This cover protects a drone's flight controller while leaving its display, keys and plugs usable. Origin: centre of the case's underside.

- Tray: 55 mm square, rim at z = 7. At y = ±31.5 it has bosses 5.8 mm across and 3 mm high for 2.9 mm screws from above.
- Board: upper face at z = 5.6, 3.2 mm holes at x, y = ±22.5. Foam pushes it up; the lid must stop it.
- Display: top at z = 13.1, visible area 31 x 18 mm, centred at y = 2.5.
- Four keys, 3.5 mm across, at x = ±4.5 and ±13.5, y = 19, with tops at z = 16.6.
- Pin headers at x = ±21, 7.6 mm wide, between y = -7.7 and 12.7. Servo plugs go on from above.
- A two-pin plug at x = -15.5, y = -17.5.
- The board should be visible through the cover.
- 5,000 a year.

Clear polycarbonate shows the board and survives a crash. The lid is moulded, open downward, with 1.5 mm walls and 1° draft.

Its top lies at z = 15. That leaves 0.4 mm over the display, and the keys stand 1.6 mm proud, enough for a fingertip. The keys get 4.5 mm holes, and the small plug its own opening of 4 x 6.6 mm. The display needs none: the clear roof stays closed over it, and the mould is polished there on both sides.

The headers need more room, for plugs and fingers. Two ports, 22.4 mm long, cut through the roof and on through the side walls down to z = 10. Being open to the side, they need no slide: mould halves shut on each other there, on faces drafted 3°.

The ports are why the display has no open window. One of 31 x 18 mm would leave only a bar of roof about 1.15 mm wide and 18 mm long beside each port. A plug or thumb that pushes it sideways with 10 N would bend it with 10 x 18 / 8 = 22.5 N mm, which makes 68 MPa, and polycarbonate yields near 60. Closed, the roof is 33 mm wide between the ports.

Four posts reach down to the board's face at its corners. A 2 mm core keeps them from leaving sink marks in the roof.

Recesses in the ears fit over the tray's bosses with 0.2 mm play. They go on above the bosses to z = 12.5, which leaves 2.5 mm of plastic under each screw head and about as much between the recess and the inside of the case. If they ended just above the bosses, at z = 10.2, 4.8 mm would stay under the heads and nearly 4 mm beside the screw hole. Against walls of 1.5 mm, that would sink or hold bubbles that show in a clear part.

The model, in build123d:

```python
"""Case lid."""

import functools
import math
from build123d import *

DRAFT, INSIDE_CORNER = 1, 0.6
PCB_T = 1.6
FC_HOLES = 45
FC_Z = 4
CASE_W, CASE_WALL, CASE_SPLIT, CASE_H, CASE_CORNER = 55, 1.5, 7, 15, 2.5
EAR_Y, EAR_D, EAR_HOLE = 31.5, 8.6, 3.3
EAR_BOSS_D = 5.8
EAR_RECESS = 5.5  # goes on above the tray's boss, so that the ear isn't too thick to mould
CASE_PLAY = 0.2
CASE_POST_D = 4.4
BUZZER_PINS_AT = (-15.5, -17.5)
BUTTON_X = (-13.5, -4.5, 4.5, 13.5)
BUTTON_Y = 19
BUTTON_D = 3.5
PORT_X, PORT_Y, PORT_Z, PORT_DRAFT = 16.6, (-8.7, 13.7), 10, 3  # the lid's openings over the headers
UP = (Align.CENTER, Align.CENTER, Align.MIN)


def tan(degrees):
    return math.tan(math.radians(degrees))


FC_POSTS = [(x * FC_HOLES / 2, y * FC_HOLES / 2) for x in (-1, 1) for y in (-1, 1)]
EARS = [(0, -EAR_Y), (0, EAR_Y)]


def case_plan():
    with BuildSketch() as plan:
        RectangleRounded(CASE_W, CASE_W, CASE_CORNER)
        SlotOverall(2 * EAR_Y + EAR_D, EAR_D, rotation=90)
    return plan.sketch


def case_room(wall=CASE_WALL):
    with BuildSketch(Plane.XY.offset(CASE_SPLIT)) as room:
        RectangleRounded(CASE_W - 2 * wall, CASE_W - 2 * wall, CASE_CORNER - wall + 0.2)
    return room.sketch


@functools.cache
def make_case_lid():
    rise = CASE_H - CASE_SPLIT
    with BuildPart() as lid:
        extrude(case_plan().moved(Pos(0, 0, CASE_SPLIT)), amount=rise, taper=DRAFT, dir=(0, 0, 1))
        extrude(case_room(), amount=rise - CASE_WALL, taper=DRAFT, dir=(0, 0, 1), mode=Mode.SUBTRACT)
        fillet(lid.faces().filter_by(Plane.XY).sort_by(Axis.Z)[-2].edges(), INSIDE_CORNER)
        with Locations(*[(x, y, FC_Z + PCB_T) for x, y in FC_POSTS]):  # posts that hold the board down
            Cone(CASE_POST_D / 2 - 0.1, CASE_POST_D / 2, CASE_H - CASE_WALL - FC_Z - PCB_T, align=UP)
            Cone(1, 0.9, CASE_H - CASE_WALL - FC_Z - PCB_T, align=UP, mode=Mode.SUBTRACT)
        with Locations(*[(x, y, CASE_SPLIT) for x, y in EARS]):
            Cone(EAR_BOSS_D / 2 + CASE_PLAY, EAR_BOSS_D / 2 + CASE_PLAY - EAR_RECESS * tan(DRAFT), EAR_RECESS, align=UP, mode=Mode.SUBTRACT)
            Cone(EAR_HOLE / 2 + 0.1, EAR_HOLE / 2, rise, align=UP, mode=Mode.SUBTRACT)
        with BuildSketch(Plane.XY.offset(CASE_H)):  # keys and small plug; over the display the roof stays closed, and is polished
            with Locations(*[(x, BUTTON_Y) for x in BUTTON_X]):
                Circle(BUTTON_D / 2 + 0.5)
            with Locations(BUZZER_PINS_AT):
                RectangleRounded(4, 6.6, 0.8)
        extrude(amount=CASE_WALL, taper=DRAFT, dir=(0, 0, -1), mode=Mode.SUBTRACT)
        extrude(lid_ports(), amount=CASE_H - PORT_Z, taper=PORT_DRAFT, dir=(0, 0, -1), mode=Mode.SUBTRACT)
    return lid.part


def lid_ports():
    with BuildSketch(Plane.XY.offset(CASE_H)) as ports:
        with Locations((0, sum(PORT_Y) / 2)), GridLocations(2 * PORT_X + 15, 0, 2, 1):
            RectangleRounded(15, PORT_Y[1] - PORT_Y[0], 1)
    return ports.sketch


result = make_case_lid()
```
